This pinion turns on a fixed, hardened 2 mm pin in a servo's gearbox and passes torque from one wheel to the next. Heights are from its lower end, which runs on a brass bush.
- Carries a 1 mm thick aluminium wheel, flush with the lower end. The wheel's hole has 12 notches shaped to module 0.3 teeth, 3.3 mm inside and 3.9 mm at the tips.
- Drives a 48-tooth wheel, module 0.3, 20°, shift -0.35, on an axis 9 mm away; its teeth lie between 1.4 and 2.9 mm.
- Another gear on the same pin rests on its upper end, at 3.3 mm.
- 0.033 N m at stall, up to 3,400 rpm, greased.
- Needed: 100,000 a year.

With twelve teeth a standard profile would be undercut. A shift of +0.35 is above the 0.3 needed to avoid that, and it matches the wheel's -0.35, so the 9 mm distance holds.

The tooth force is 0.033 / 0.0018 = 18 N, about 160 MPa at the root over the 1.5 mm mesh. The teeth also have to bite into aluminium and run on a hard pin, so I choose 42CrMo4, turned, reamed, hobbed and hardened.

The bore is 2.03 mm, 0.03 over the pin for grease. Between bore and tooth root there is still 0.5 mm of steel.

Over the lowest 1 mm the teeth are turned down to 3.96 mm, 0.06 larger than the wheel's notches. The same hobbed teeth thus drive the wheel, and the full teeth above form the shoulder it is pressed against. They run on to 3.3 mm, where the next gear rests.

CAD program (OpenSCAD, mm):

```openscad
// First pinion.

$fn = 96;

PRESSURE_ANGLE = 20;
SHIFT = 0.35;
FREE_MESH = 0.03;
PINION_1 = [0.3, 12, SHIFT, FREE_MESH];  // module, teeth, shift, backlash
WHEEL_GAP = 0.4;
GEAR_1_Z = 25.2;
WHEEL_1_T = 1;
WHEEL_2_T = 1.5;
WHEEL_2_Z = GEAR_1_Z + WHEEL_1_T + WHEEL_GAP;
PINION_3_Z = WHEEL_2_Z + WHEEL_2_T + WHEEL_GAP;
PINION_1_L = PINION_3_Z - GEAR_1_Z;
FINE_SEAT = [3.3, 3.9, 0.06, 2];  // the teeth bite into the aluminium wheel as a knurl does
CENTRE_PIN_D = 2;
PINION_PLAY = 0.03;

FLANK_STEPS = 16;
ROOT_STEPS = 4;
eps = 0.01;

function tip_d(gear) = gear[0] * (gear[1] + 2 + 2 * gear[2]);

function root_d(gear) = gear[0] * (gear[1] - 2.5 + 2 * gear[2]);

function degrees(angle) = angle * 180 / PI;

// [radius, half the tooth's angle] along an involute flank; it is radial inside the base circle.
function flank(gear, inner_d, outer_d, count = 5) =
    let (
        module_size = gear[0], teeth = gear[1], shift = gear[2], backlash = gear[3],
        angle = PRESSURE_ANGLE,
        base_r = module_size * teeth / 2 * cos(angle),
        at_base = (90 + degrees(2 * shift * tan(angle) - backlash / module_size)) / teeth
            + degrees(tan(angle)) - angle
    )
    [for (k = [0 : count - 1])
        let (
            r = (inner_d + (outer_d - inner_d) * k / (count - 1)) / 2,
            roll = acos(min(base_r / r, 1))
        )
        [r, at_base - degrees(tan(roll)) + roll]];

// The value at x of the smooth curve through all the [x, y] points.
function through(points, x) =
    let (n = len(points) - 1)
    n == 0 ? points[0][1] :
    let (
        low = through([for (i = [0 : n - 1]) points[i]], x),
        high = through([for (i = [1 : n]) points[i]], x)
    )
    ((x - points[0][0]) * high + (points[n][0] - x) * low) / (points[n][0] - points[0][0]);

function polar(radius, angle) = radius * [cos(angle), sin(angle)];

// A spur gear with a tooth on +x.
module gear_outline(gear) {
    knots = flank(gear, root_d(gear), tip_d(gear));
    pitch = 360 / gear[1];
    root_r = root_d(gear) / 2;
    tip_r = tip_d(gear) / 2;
    root_half = knots[0][1];
    side = [for (k = [0 : FLANK_STEPS])
        let (r = root_r + (tip_r - root_r) * k / FLANK_STEPS)
        [r, through(knots, r)]];

    polygon([for (tooth = [0 : gear[1] - 1])
        let (middle = tooth * pitch)
        each concat(
            [for (p = side) polar(p[0], middle - p[1])],
            [polar(tip_r, middle)],
            [for (k = [FLANK_STEPS : -1 : 0]) polar(side[k][0], middle + side[k][1])],
            [for (k = [1 : ROOT_STEPS - 1])
                polar(root_r, middle + root_half + (pitch - 2 * root_half) * k / ROOT_STEPS)]
        )]);
}

gear = PINION_1;
length = PINION_1_L;
bore = CENTRE_PIN_D + PINION_PLAY;
seat = FINE_SEAT;
seat_from = 0;
seat_to = WHEEL_1_T;

difference() {
    linear_extrude(length)
        gear_outline(gear);

    translate([0, 0, seat_from - eps])
        linear_extrude(seat_to - seat_from + eps)
            difference() {
                circle(r = tip_d(gear));
                circle(d = seat[1] + seat[2]);
            }

    translate([0, 0, -eps])
        cylinder(d = bore, h = length + 2 * eps);
}
```
